Two of a toy quadcopter's four rotors turn anticlockwise seen from above, and each needs a propeller that lifts 0.27 N at 4,900 rpm and about 0.48 N at 6,600 rpm, on about 4.3 mN m. From the floor under the shaft, the shaft's tip is at z = 42.6 with a straight knurl of 1.32 mm mean diameter, whose crests stand 0.05 mm higher, over its last 5.4 mm, below that it is 1.44 mm thick, a groove with a 1.16 mm floor lies at z = 35, the upper bearing ends at z = 24, and a cap with a 6.8 mm hole ends at z = 25.4. The next shafts are 140 mm away with equally large propellers, guard spokes pass at z = 30 at 65 mm radius, blades will hit furniture, and 400,000 are needed a year.

Lift at low power asks for the largest disc that fits. At 130 mm, neighbouring tips clear by 10 mm. The two blades are up to 15.6 mm wide and twist from 26 degrees near the hub to 9 at the tip, with the leading edge up for anticlockwise turning. They are PP, about 1 mm thick over most of their length, so they bend on furniture and spring back.

The hub is tall, since the blades stand at z = 42.5 and must clear the spokes. It reaches down into the cap's hole and ends at z = 24.5, 0.5 mm above the bearing. It is widest at the blades, 6.4 mm, and tapers both ways, so the mould parts there.

The 1.3 mm seat is 0.02 mm under the knurl's mean diameter, so the crests bite into it and drive the propeller; a wider bore below guides the shaft over 5.7 mm. A cross hole beside the groove takes a 1.4 mm screw as a safety, formed by the mould's one side core.

The part in FreeCAD (millimetres):

```python
"""Propeller B."""

import math
import FreeCAD as App
import Part
from FreeCAD import Vector

DRAFT, LEAST_DRAFT = 1, 0.6
LEAD_IN = 0.3
SCREW_D = 1.4
PILOT_D = 1.1
WELL_D = 3
GEAR_Z = 2.6
BUSH_H = 2
BUSH_Z = (7.1, 22)
SHAFT_L = 40
TIP_KNURL_L = 5.4
GROOVE_Z = 35
GROOVE_D = 1.16
END_FLOAT = 0.5
HUB_D, HUB_TOP, HUB_EDGE = 6.4, 46, 2.2
HUB_Z = BUSH_Z[1] + BUSH_H + END_FLOAT
HUB_BORE, HUB_SEAT_D, HUB_MOUTH_D, HUB_MOUTH_L = 1.65, 1.3, 3.6, 7
COTTER_X, COTTER_Y = (GROOVE_D + SCREW_D) / 2, 2.3  # where the head of the hub's screw seats
BLADE_Z, BLADE_CAMBER = 42.5, 0.04
BLADE = [(1.5, 4.4, 0, 2.6, 1.6), (5, 6.4, 18, 2.2, 1.1), (10, 10.6, 26, 1.5, 0.9), (17, 14.4, 24, 1.1, 0.8), (27, 15.6, 19, 1, 0.7), (40, 13.8, 14, 1, 0.6),
         (53, 11.4, 11, 0.9, 0.6), (60, 9.8, 10, 0.9, 0.6), (63.5, 7.6, 9, 0.9, 0.6), (65, 4.4, 9, 0.8, 0.6)]  # radius, chord, pitch angle, thickness, edge


def sin(angle):
    return math.sin(math.radians(angle))


def cos(angle):
    return math.cos(math.radians(angle))


def tan(angle):
    return math.tan(math.radians(angle))


def polar(radius, angle):
    return radius * cos(angle), radius * sin(angle)


def post(d, z0, z1, lean=DRAFT, mouth=0):
    """A round post or hole, d across at z0, that narrows toward z1; mouth is a lead-in at z0."""
    way = math.copysign(1, z1 - z0)
    start = [(d / 2 + mouth, z0), (d / 2, z0 + way * mouth)] if mouth else [(d / 2, z0)]
    profile = [(0, z0), *start, (d / 2 - abs(z1 - z0) * tan(lean), z1), (0, z1), (0, z0)]
    face = Part.Face(Part.makePolygon([Vector(x, 0, z) for x, z in profile]))
    return face.revolve(Vector(0, 0, 0), Vector(0, 0, 1), 360)


def blade_section(chord, pitch):
    """Trailing edge, the handle of the camber line, and leading edge, as (y, z)."""
    y, z = polar(chord / 2, pitch)
    return (-y, BLADE_Z - z), (0, BLADE_Z + 2 * BLADE_CAMBER * chord * bool(pitch)), (y, BLADE_Z + z)


def cotter_seat(sense):
    """The seat of the hub's screw, with z along the screw and outward."""
    return App.Placement(Vector(sense * COTTER_X, COTTER_Y, GROOVE_Z), App.Rotation(Vector(1, 0, 0), -90))


def bezier(*poles):
    curve = Part.BezierCurve()
    curve.setPoles(list(poles))
    return curve.toShape()


sections = []
for radius, chord, pitch, thick, edge in BLADE:
    (y0, z0), (y1, z1), (y2, z2) = blade_section(chord, pitch)
    trail_top, trail_low = Vector(radius, y0, z0 + edge / 2), Vector(radius, y0, z0 - edge / 2)
    lead_top, lead_low = Vector(radius, y2, z2 + edge / 2), Vector(radius, y2, z2 - edge / 2)
    sections.append(Part.Wire([
        bezier(trail_top, Vector(radius, y1, z1 + thick - edge / 2), lead_top),
        Part.Arc(lead_top, Vector(radius, y2 + edge / 4, z2), lead_low).toShape(),  # blunt, rounded edges
        bezier(lead_low, Vector(radius, y1, z1 - thick + edge / 2), trail_low),
        Part.Arc(trail_low, Vector(radius, y0 - edge / 4, z0), trail_top).toShape(),
    ]))
blade = Part.makeLoft(sections, True, False, False, 8)

propeller = post(HUB_D, BLADE_Z, HUB_TOP, LEAST_DRAFT)
propeller = propeller.makeFillet(HUB_EDGE, [e for e in propeller.Edges if e.CenterOfMass.z > HUB_TOP - 0.01])
propeller = propeller.fuse(post(HUB_D, BLADE_Z, HUB_Z, LEAST_DRAFT)).removeSplitter()
propeller = propeller.multiFuse([blade, blade.rotated(Vector(0, 0, 0), Vector(0, 0, 1), 180)]).removeSplitter()
propeller = propeller.cut(post(HUB_MOUTH_D, HUB_Z, HUB_Z + HUB_MOUTH_L))
tip = GEAR_Z + SHAFT_L
propeller = propeller.cut(post(HUB_BORE, HUB_Z + HUB_MOUTH_L, tip - TIP_KNURL_L, LEAST_DRAFT, 2 * LEAD_IN))
propeller = propeller.cut(post(HUB_SEAT_D, tip - TIP_KNURL_L, tip, 0, LEAD_IN / 3))
seat = cotter_seat(1).toMatrix()
for hole in (post(WELL_D, 0, HUB_D, -DRAFT), post(PILOT_D, 0, -HUB_D, 0, LEAD_IN)):
    propeller = propeller.cut(hole.transformed(seat))

result = propeller.removeSplitter()
Part.show(result)
```
